Design the side rail under which a press tool plate slides in and is locked. Datum: plate centre in x and y, table face in z. All sizes are in mm.

The plate is 750 wide, 260 deep and 20 thick, with lock holes at (362, ±104). Over each sits a bought clamp, 52 square. Its 16 mm rod presses the plate with a shoulder 20 below the clamp's mounting face, and the rod needs guiding. Two M5 screws, at (-20, 20) and (20, -20) from the clamp's axis, reach 10 below that face.

The table has M10 threads at (396, ±50) and 6 mm dowels at (402, ±105), standing 12 high; their distance may vary by up to 1. An M20 x 1.5 shock absorber or striker screws into the rail at (396, 0).

The plate can lift with 2.4 kN per rail. Six per machine, 240 a year.

The clamp fixes the height: its shoulder must meet a 20 mm plate 20 mm below its own face, so the rail is 40 mm high. I mill it from 6061 aluminium, 80 x 260 mm, and anodise it with the fits masked.

A rebate 20.3 mm high leaves a lip over the plate with 0.3 mm of play above and 0.5 mm beside. The lip starts at x = 336, exactly under the clamp's inner edge, so the clamp sits fully on it. The lip is 19.7 mm thick. With 2.4 kN at its very tip the bending stress is about 6 MPa.

The rod holes are 16.02 mm and guide the clamp rods, so they place the plate. One dowel gets a reamed hole, the other a 6.05 x 8 mm slot pointing at it, which absorbs the 1 mm of variation. Both are cut in one set-up. The M10 heads are sunk, and the M20 thread runs right through.

The part in CadQuery (millimetres):

```python
"""Gib."""

import cadquery as cq

TOOL_W = 750
TOOL_DEEP = 260
TOOL_T = 20
DOWEL = 6
DOWEL_L = 24
EASY = 0.02
DOWEL_SEAT, DOWEL_SLOT = DOWEL_L / 2 + 1, (8, DOWEL + 0.05)  # of two dowels, one stands in a hole and one in a slot that points at it
GIB_X, GIB_H, GIB_SCREW_X, GIB_SCREW_Y = (336, 416), 40, 396, 50
REBATE_X, REBATE_H = TOOL_W / 2 + 0.5, TOOL_T + 0.3
CLAMP_X = 362
CLAMP_Y = 104
CLAMP_SCREWS = ((-20, 20), (20, -20))
SINK_M10 = 11
SIDES = (-1, 1)

GIB_DOWELS = [(402, s * 105) for s in SIDES]
GIB_SCREWS, CLAMPS = [(GIB_SCREW_X, s * GIB_SCREW_Y) for s in SIDES], [(CLAMP_X, s * CLAMP_Y) for s in SIDES]
DAMPER_SEAT = [(GIB_SCREW_X, 0)]

PITCH = {4: 0.7, 5: 0.8, 6: 1, 8: 1.25, 10: 1.5, 12: 1.75, 16: 2, 20: 1.5}
TAP_DRILL = {4: 3.3, 5: 4.2, 6: 5, 8: 6.8, 10: 8.5, 12: 10.2, 16: 14, 20: 18.5}


def blind_taps(top, d, depth, at):
    """Tapped over the depth, and drilled three pitches deeper."""
    return top.pushPoints(at).hole(d, depth).pushPoints(at).hole(TAP_DRILL[d], depth + 3 * PITCH[d])


gib = (
    cq.Workplane("XZ")
    .polyline([
        (REBATE_X, 0),
        (GIB_X[1], 0),
        (GIB_X[1], GIB_H),
        (GIB_X[0], GIB_H),
        (GIB_X[0], REBATE_H),
        (REBATE_X, REBATE_H),
    ])
    .close()
    .extrude(TOOL_DEEP / 2, both=True)
)

top = gib.faces(">Z").workplane(origin=(0, 0, GIB_H))
top = top.pushPoints(CLAMPS).hole(16 + EASY)  # guides the rod of the clamp
top = top.pushPoints(GIB_DOWELS[:1]).hole(DOWEL + EASY)
top = blind_taps(top, 5, 13, [(x + u, y + v) for x, y in CLAMPS for u, v in CLAMP_SCREWS])
top = top.pushPoints(GIB_SCREWS).cboreHole(11, 18, SINK_M10)
gib = top.pushPoints(DAMPER_SEAT).hole(20)

dowel_slot = (
    cq.Workplane("XY")
    .pushPoints(GIB_DOWELS[1:])
    .rect(DOWEL_SLOT[1], DOWEL_SLOT[0])
    .extrude(DOWEL_SEAT)
    .edges("|Z")
    .fillet(DOWEL / 2)
)

result = gib.cut(dowel_slot)
```
